A gas burner 812 mm long is screwed down at one end only. At the other end we need a part that closes the burner and also holds that end up. Use the end of the burner's body and the front face of its tiles as datums.

The end to be closed is 72 mm high across tiles and felt. The body behind them is about 56 mm high and reaches 65 mm behind the tile face.

The chamber wall stands 9.5 mm beyond the end and is 1.5 mm thick. It has an upright slot, 2.1 x 72.6 mm, centred 67.7 mm behind the tile face and at the tiles' mid-height. The burner grows about 3 mm toward the wall as it heats, and must be free to do so. It is pushed in blind from the far side.

This end carries about 20 N at 250 °C. Gas mixture must not escape. Quantity: 1,200 a year.

Closing the end and supporting it can be one piece: a flat plate with a tongue folded outward at its rear edge. I cut it from 1.52 mm 304, which slides in the 2.1 mm slot with 0.3 mm each side, and weld it gas-tight to the burner's body.

The plate is 72 mm high and 68.5 mm deep, so it covers the tiles' felt as well as the body. The same 72 mm makes the tongue's height. Its lower edge rests in the slot and carries the 20 N.

The tongue reaches 18 mm from the burner's end. The wall's far face is 11 mm away, so 7 mm stands through it when cold and about 10 mm when hot. The plate itself keeps 8 mm from the wall, well over the 3 mm of growth. A screw here would make the burner bow as it heated.

The burner goes in blind, and the slot leaves the tongue only 0.3 mm on every side, so a square tip would catch on the wall. I cut 5 mm off both corners of the tip at 45° and bevel its end edge 0.5 mm on both faces. The tip is then 62 mm high and 0.5 mm thick, and enters the slot from up to 5 mm too high or too low. Sideways it has 0.8 mm, so the fitter swings the burner gently until the tip drops in. The tongue keeps its full height up to 13 mm from the burner's end, still past the wall's far face at 11 mm.

CAD program (OpenSCAD, mm):

```openscad
// Burner cap. Shuts the far end; its tongue slides in the chamber wall as the burner grows with heat.
//
// x = 0 is the end of the burner's body, and the tongue points to -X. The tiles' front face is at y = 300,
// and the burner's rear lies toward +Y. z = 0 is at mid-height.

$fn = 96;

SHEET = 1.52;
TILE_Y = 300;
TILE_H = 68;
TILE_T = 13;
PACKING = 2;
BOX_Y = TILE_Y + TILE_T + PACKING;
BOX_D = 50;
RETAINER_STEP = TILE_H / 2 + PACKING;
TONGUE_Y = BOX_Y + BOX_D + 3.5;
TONGUE_L = 18;
TONGUE_CORNER = 5;
TONGUE_BEVEL = 0.5;

t = SHEET;
length = 2 * RETAINER_STEP;
eps = 0.01;

// Points of an arc about c, from angle a0 to a1.
function arc(c, r, a0, a1, n = $fn / 4) =
    [for (i = [0:n]) let (a = a0 + (a1 - a0) * i / n) c + r * [cos(a), sin(a)]];

// Section of the folded sheet; the inside radius is t. The tongue's end edge is bevelled on both faces.
module section() {
    bend = [-2 * t, TONGUE_Y - 2 * t];
    polygon(concat(
        [[0, TILE_Y]],
        arc(bend, 2 * t, 0, 90),
        [
            [-TONGUE_L + TONGUE_BEVEL, TONGUE_Y],
            [-TONGUE_L, TONGUE_Y - TONGUE_BEVEL],
            [-TONGUE_L, TONGUE_Y - t + TONGUE_BEVEL],
            [-TONGUE_L + TONGUE_BEVEL, TONGUE_Y - t]
        ],
        arc(bend, t, 90, 0),
        [[-t, TILE_Y]]
    ));
}

// Cutter for the tip's upper corner.
module tip_corner() {
    translate([-TONGUE_L, TONGUE_Y + eps, length / 2])
        rotate([90, 0, 0])
            linear_extrude(height = t + 2 * eps)
                polygon([
                    [-eps, -TONGUE_CORNER - eps],
                    [TONGUE_CORNER + eps, eps],
                    [-eps, eps]
                ]);
}

difference() {
    linear_extrude(height = length, center = true)
        section();

    // Lead-in for the slot: the tip's corners are cut off.
    tip_corner();
    mirror([0, 0, 1])
        tip_corner();
}
```
